Two robot links meet at a toothed seam, and a ring in two halves must draw them together. Design one half; the same part should serve on both sides.

Measured from the seam's middle plane, each link has a Ø123 lip. Its back flank runs at 30° from 2.25 mm at Ø123 to 4 mm at a Ø117 neck. The neck ends at a shoulder 6 mm from the plane. Where the seam is a joint's output, a plastic wear ring takes the shoulder's place on one side, 5.8 mm from the plane, and turns past the clamp. A stretched rubber ring covers the clamp and needs a Ø148 seat, so nothing may stand out beyond that. The halves come on from the side, with a hex key reaching in along the tangent.

A collision can try to open the seam with 730 N m. The teeth carry the torque. There are three such seams on an arm, so 24,000 halves a year. It is indoors and covered.

To resist 730 N m on a lip of about 60 mm radius, the clamp must press with 2 × 730 / 0.06 = 24 kN. The 30° flanks multiply the screws' pull: two M5 at about 6.5 kN each give π × 6.5 / tan 38.5° = 26 kN, with friction of 0.15. That just holds, so the tightening torque matters. So does the friction: dry aluminium on aluminium has 0.3 or more, which leaves π × 6.5 / tan 46.7° = 19 kN, and the seam would open at 580 N m. The flanks must therefore get molybdenum disulphide paste before the halves go on.

I turn the ring in 7075-T6, which is strong enough for short M5 threads, and split it. The section is 11 mm wide, which leaves 0.5 mm to each shoulder and 0.3 mm to the turning wear ring. The groove floor is Ø124.4 and stays clear of the lips, so only the flanks bear.

Each half stops 2 mm short of the middle, and the 4 mm gap lets the screws keep pulling. One end has a 5.5 mm hole with a pocket for the head, the other a thread 10 mm deep. Two equal halves therefore make a pair. The screws lie at 68 mm, midway between groove and outside.

The model, in OpenSCAD:

```openscad
// Large clamp half.

$fn = 96;

r = 75.5;
lip_r = 61.5;
clamp_screw_r = 68;  // clamped seam

LEAD_IN = 0.5;
PITCH = 0.8;  // M5
BAND = 1.5;
FLANK = 30;
LIP = 2.25;
LIP_DEPTH = 3;
CLAMP_W = 11;
CLAMP_SPLIT = 4;
CLAMP_SEAT = 9;
CLAMP_POCKET = 9;
CLAMP_THREAD = 10;
NECK = LIP + LIP_DEPTH * tan(FLANK);
eps = 0.01;

function drill_depth(pitch, thread) = thread + 1.5 * pitch + 0.1;

// A blind tapped hole from z = 0 downward, with the drill's run-out.
module tapped(d, pitch, thread) {
    core = (d - pitch) / 2;
    deep = drill_depth(pitch, thread);
    rotate_extrude()
        polygon([
            [0, eps],
            [0, -deep - core * tan(20)],
            [core, -deep],
            [core, -thread],
            [d / 2, -thread],
            [d / 2, eps]
        ]);
}

module clamp_section() {
    inner = lip_r - LIP_DEPTH + 0.5;
    floor_r = lip_r + 0.7;
    outer = r - BAND;
    slope = tan(FLANK);
    groove_edge = NECK - 0.5 * slope;
    groove_floor = LIP - 0.7 * slope;
    polygon([
        [inner, -CLAMP_W / 2],
        [outer - LEAD_IN, -CLAMP_W / 2],
        [outer, -CLAMP_W / 2 + LEAD_IN],
        [outer, CLAMP_W / 2 - LEAD_IN],
        [outer - LEAD_IN, CLAMP_W / 2],
        [inner, CLAMP_W / 2],
        [inner, groove_edge],
        [floor_r, groove_floor],
        [floor_r, -groove_floor],
        [inner, -groove_edge]
    ]);
}

difference() {
    intersection() {
        rotate_extrude($fn = 360) clamp_section();
        translate([CLAMP_SPLIT / 2, -r, -CLAMP_W])
            cube([r, 2 * r, 2 * CLAMP_W]);
    }

    // Screw clearance hole
    translate([0, clamp_screw_r, 0])
        rotate([0, 90, 0])
            cylinder(r = 2.75, h = CLAMP_SEAT + eps);

    // Screw head pocket, open to the outside
    translate([CLAMP_SEAT, 0, 0])
        rotate([90, 0, 90])
            linear_extrude(r)
                hull()
                    for (y = [0, 10])
                        translate([clamp_screw_r + y, 0])
                            circle(d = CLAMP_POCKET);

    // Screw thread
    translate([CLAMP_SPLIT / 2, -clamp_screw_r, 0])
        rotate([0, -90, 0])
            tapped(5, PITCH, CLAMP_THREAD);
}
```
